- Carries one end of two inflatable fenders under a floating frame, and must come out so that a fender can be changed.
- Datum: the middle of the bar, which lies level.
- Fender eyes: 26 mm bore, 32 mm wide, centred 148 mm to each side.
- Hanger plates: 25.8 mm holes, from 271.1 to 274.1 mm to each side.
- Loose spacers between eyes and plates, and one between the two eyes, keep the fenders in place.
- In line with the bar, beyond each end: an outer fender about 30 mm away at the front bar, a float about 125 mm away at the rear one.
- Each eye pushes up with 100 N when a wave buries its fender.
- Always wet with sea water.
- 10 needed a year.

To slide through both plates and both eyes, the bar has to be smooth and of one diameter. I use 25.4 × 1.6 mm tube in 316, which leaves 0.4 mm of play in the plates.

The eyes push up about 125 mm inside the plates, so the bar bends with 100 × 0.125 = 12.5 N m. On 670 mm³ that is 19 MPa. A solid bar would only add weight.

A 5 mm split pin outside each plate keeps the bar in, and is drawn with pliers to free it. The bar must then move about 160 mm endways to clear an eye, so the outer fender or the float on that side has to come off first. The pin holes are 554 mm apart, which leaves half a millimetre between pin and plate.

The tube runs 14 mm past each hole's centre, for a length of 582 mm. That leaves room for a 10 mm deep end plug that does not touch the pin. Sawing, drilling, deburring and passivating are all the work it needs.

The part in OpenSCAD (millimetres):

```openscad
// Inner bar, drawn upright: the origin is the middle of one end, and the bar runs along Z.

$fn = 96;

SQ = 31.75;
TUBE_WALL = 1.6;
BAR_D = 25.4;
RAIL_X = 290;
PLATE_T = 3.04;
EYE_PLAY = 0.5;
SPLIT_D = 5;
PIN_END = 14;
HANGER_X = RAIL_X - SQ / 2 - PLATE_T;
INNER_PIN_X = HANGER_X + PLATE_T + EYE_PLAY + SPLIT_D / 2;
eps = 0.01;

module cross_holes(heights, d, across = 80) {
    for (z = heights)
        translate([0, 0, z])
            rotate([90, 0, 0])
                cylinder(d = d, h = across, center = true);
}

module round_tube(d, wall, length) {
    difference() {
        cylinder(d = d, h = length);
        translate([0, 0, -eps])
            cylinder(r = d / 2 - wall, h = length + 2 * eps);
    }
}

INNER_BAR_L = 2 * (INNER_PIN_X + PIN_END);

difference() {
    round_tube(BAR_D, TUBE_WALL, INNER_BAR_L);
    cross_holes([PIN_END, INNER_BAR_L - PIN_END], SPLIT_D);
}
```
